In a normally shut nitrogen valve, a flat rubber pad, 7.5 mm outside and 3 mm inside, closes downward on this part with 4.7 N, plus up to 2.1 N from gas pressure, and lifts 0.38 mm to open. The sealing line must have a mean diameter of 6.2 mm to suit a balancing bellows, and must lie 3 mm above the floor of an 18 mm chamber, where the part locates in a 10 mm bore that is 5.5 mm deep and brings gas from below at up to 6.9 bar gauge. Full flow takes 1.9 mm² of opening, no gas may leak past when shut, and 1,500 are needed a year.

With only 4.7 N to seal with, the contact has to be narrow. The rim runs from 6.0 to 6.4 mm in diameter, so it is 0.2 mm wide and presses the rubber with 4.7 / (π × 6.2 × 0.2) = 1.2 MPa. Full flow needs 1.9 / (π × 6.2) = 0.10 mm of lift, well within the stroke.

The rim tops a nose 1 mm high with 45° sides, so gas that has passed it finds open room at once. Round the nose, a flat out to 13 mm takes a hollow punch, which presses the seat home without touching the rim.

The spigot is 10.04 mm in diameter and 5 mm long, a press fit in the 10 mm bore. It must hold against 0.69 × π/4 × (10² − 6.2²) = 33 N from below. Its tightness is to be tested.

I turn it from 316L and leave stock on the rim, which is then lapped flat.

CAD program (FreeCAD, mm):

```python
"""Seat."""

import FreeCAD as App
import Part
from FreeCAD import Vector

SHOULDER_TIGHT = 0.04
LEAD_IN = 0.3
RISER_D = 10
RIM_D, RIM_W, NOSE_H, SEAT_D, SEAT_H, SEAT_SPIGOT = 6.2, 0.2, 1, 13, 3, 5

spigot, bore, lip, flat = RISER_D + SHOULDER_TIGHT, RIM_D - RIM_W, RIM_D + RIM_W, SEAT_H - NOSE_H
bottom = Vector(0, 0, -SEAT_SPIGOT)

lead_in = Part.makeCone(spigot / 2 - LEAD_IN, spigot / 2, LEAD_IN, bottom)
post = Part.makeCylinder(spigot / 2, SEAT_SPIGOT - LEAD_IN, Vector(0, 0, LEAD_IN - SEAT_SPIGOT))
flange = Part.makeCylinder(SEAT_D / 2, flat)
nose = Part.makeCone(lip / 2 + NOSE_H, lip / 2, NOSE_H, Vector(0, 0, flat))

seat = lead_in.multiFuse([post, flange, nose])
seat = seat.cut(Part.makeCylinder(bore / 2, SEAT_SPIGOT + SEAT_H, bottom))

result = seat.removeSplitter()
Part.show(result)
```
